The bell is the top of a brushless motor's rotor: it joins shaft, magnet ring and propeller. Heights are from the motor's mounting face.

1. Shaft: 2.01 mm across from height 9.3 to 12.8, then a 1.5 mm pin upwards. It is pressed and bonded in.
2. Magnet ring: steel, 24.4 mm outside, top at 10.1; its bore is 22.8 from there down to 9.3 and 22.4 below.
3. Fourteen magnets, each spanning 21 degrees, lie in the 22.4 bore with their tops at 9.3. They need even spacing.
4. Propeller: seat at 13.4, two M2 x 8 screws 5 mm apart through a 5 mm hub.
5. The fixed coils reach up to 10.2, between radii of 5.8 and 8.9 mm, and need cooling air.

It turns at up to 40,300 rpm, lifts 7 N and passes 0.075 N m, often wet. 2,000 a year.

Everything here must run true, so the bell is turned, and its openings are milled afterwards. The shaft's press fit leaves a lasting stress, and the bell gets wet; 6061-T6 doesn't stress-corrode as stronger 7075 can.

The hub is 8.4 mm across and 4.1 mm deep, enough for the 3 mm of screw that comes through the propeller. Thrust goes straight from hub to shaft: 7 N over 22 mm² of bonded seat is 0.3 MPa.

Eight swept spokes, 1.6 mm thick, carry the rim. They start at height 11.2, 1 mm above the coils, and the windows between them let air in. Eight slots through the rim lie between the spokes' outer ends.

Below the rim a spigot of 22.87 mm presses 0.07 mm tight into the ring. From it hang fourteen fingers, 0.8 mm wide and 0.7 long, which space the magnets without a jig. The rim stops 0.6 mm below the propeller's seat, so only the hub touches the propeller.

The part in build123d (millimetres):

```python
"""Motor bell."""

import math
from build123d import *

POLES = 14
FINGER_W, FINGER_L, FINGER_PLAY, SPIGOT_LEAD = 0.8, 0.7, 0.1, 0.1  # a finger of the bell stands between each two magnets
BELL_D = 24.4
RING_Z = (4.9, 10.1)
RING_BORE, RING_SEAT = 22.4, 22.8  # 1 mm of steel carries the flux behind the magnets; above them the bore opens out for the bell's spigot
BELL_Z, SPOKE_Z, RIM_Z, SEAT_Z = 9.3, 11.2, 12.8, 13.4
BELL_BORE, SEAT_D, RIM_CHAMFER, PRESS = 21.4, 8.4, 0.5, 0.07
SPOKES, SPOKE_W, SPOKE_OFFSET, SPOKE_FILLET = 8, 0.9, 3.7, 0.65
VENT_Z, VENT_W, VENT_CUTTER, VENT_R = 10.7, 1, 9, 14.4
SHAFT_SEAT = 2
PROP_SCREWS = 5  # T-mount: two M2 threads beside a 1.5 pin


def turned(point, angle):
    a = math.radians(angle)
    return point[0] * math.cos(a) - point[1] * math.sin(a), point[0] * math.sin(a) + point[1] * math.cos(a)


def kinks(sketch):
    """The vertices at which an outline isn't smooth."""
    found = []
    for vertex in sketch.vertices():
        at = Vector(vertex)
        ways = [edge.tangent_at(end) for edge in sketch.edges() for end in (0, 1) if (edge.position_at(end) - at).length < 1e-4]
        if ways[0].cross(ways[1]).length > 0.01:
            found.append(vertex)
    return found


def bell_window():
    """The opening between two swept spokes."""
    pitch, near, far = 360 / SPOKES, SPOKE_OFFSET + SPOKE_W / 2, SPOKE_OFFSET - SPOKE_W / 2
    apex = (near * math.cos(math.radians(pitch)) - far) / math.sin(math.radians(pitch))
    with BuildSketch() as window:
        Circle(BELL_BORE / 2)
        Polygon((apex, near), (BELL_D, near), turned((BELL_D, far), pitch), align=None, mode=Mode.INTERSECT)
        fillet(kinks(window), SPOKE_FILLET)
    return window.face()


rim, spigot, seat, lead = BELL_D / 2, (RING_SEAT + PRESS) / 2, SEAT_D / 2, SPIGOT_LEAD
with BuildPart() as bell:
    with BuildSketch(Plane.XZ.rotated((0, 0, 180 / SPOKES))):
        Polygon((0, BELL_Z), (seat, BELL_Z), (seat, SPOKE_Z), (BELL_BORE / 2, SPOKE_Z), (BELL_BORE / 2, BELL_Z), (spigot - lead, BELL_Z), (spigot, BELL_Z + lead), (spigot, RING_Z[1]),
                (rim, RING_Z[1]), (rim, RIM_Z - RIM_CHAMFER), (rim - RIM_CHAMFER, RIM_Z), (seat, RIM_Z), (seat, SEAT_Z), (0, SEAT_Z), align=None)
    revolve(axis=Axis.Z)
    with BuildSketch(Plane.XY.offset(BELL_Z)):
        with PolarLocations(spigot, POLES):
            Rectangle(BELL_D - BELL_BORE, FINGER_W)
        Circle((RING_BORE - FINGER_PLAY) / 2, mode=Mode.INTERSECT)
        Circle(BELL_BORE / 2, mode=Mode.SUBTRACT)
    extrude(amount=-FINGER_L)
    with BuildSketch(Plane.XY.offset(SPOKE_Z)):
        with PolarLocations(0, SPOKES):
            add(bell_window())
    extrude(amount=RIM_Z - SPOKE_Z, mode=Mode.SUBTRACT)
    with Locations((0, 0, VENT_Z + VENT_W / 2)):
        with PolarLocations(VENT_R, SPOKES):
            Cylinder(VENT_CUTTER / 2, VENT_W, mode=Mode.SUBTRACT)
    with Locations((0, 0, SEAT_Z)):
        Hole(SHAFT_SEAT / 2)
        with GridLocations(PROP_SCREWS, 0, 2, 1):
            Hole(1)  # M2

result = bell.part
```
